- A fixed index over the turning wavelength dial of a spectrophotometer; the user reads the dial through it, to 3 nm.
- Datum: centre of the viewing window, at the dial's upper face. x points away from the dial's shaft, whose axis is at x -47 mm.
- Window: 26 mm along x, 21 mm across. Its pane's underside is at z 3 mm.
- Dial ticks are radial, end 56 mm from the shaft and stand 0.44 mm apart per nm.
- Support: two posts, 7.5 mm across, at x 37 and 49 mm, with tops at z 0.4. Each takes a 2.9 mm thread-forming screw, its head 5.5 mm across. The dial reaches x 15.
- The part must never touch the dial.
- It carries only its own weight, in a dry space under the cover.
- Needed: 3,000 a year.

The index has to hang over the dial from posts at one side, and the ticks must show through it. A flat strip of clear PET, 1 mm thick, does both. It is laser cut, and the line is engraved in the same set-up, so it stays in line with the screw holes.

The line is 0.2 mm wide and on the underside, 0.4 mm above the ticks. An eye 30 degrees off then misreads by 0.4 x tan 30 = 0.23 mm, about 0.5 nm. On the upper face the plastic's thickness would add to that. The line is 26 mm long and crosses the whole window.

The strip measures 70 x 24 mm. It reaches 2 mm past the window's end and 1.5 mm past each side, so its edges aren't seen. From the nearer post 48 mm hang free; under their own weight they sag about 0.04 mm, a tenth of the gap. Two screws in line keep the strip from turning.

The model, in build123d:

```python
"""Cursor. Stands on the two posts, with its index line on the face next to the dial.

Here z 0 is the strip's underside, 0.4 mm above the brief's datum; x and y are the brief's.
"""

from build123d import *

UP = (Align.CENTER, Align.CENTER, Align.MIN)
WINDOW_W = 26
WINDOW_T = 1
CURSOR_X = (-15, 55)
CURSOR_W = 24
CURSOR_SCREWS = [(37, 0), (49, 0)]
line = True

with BuildPart() as cursor:
    with BuildSketch():
        with Locations((sum(CURSOR_X) / 2, 0)):
            RectangleRounded(CURSOR_X[1] - CURSOR_X[0], CURSOR_W, 2)
        with Locations(*CURSOR_SCREWS):
            Circle(1.6, mode=Mode.SUBTRACT)
    extrude(amount=WINDOW_T)
    if line:
        Box(WINDOW_W, 0.2, 0.3, align=UP, mode=Mode.SUBTRACT)

result = cursor.part
```
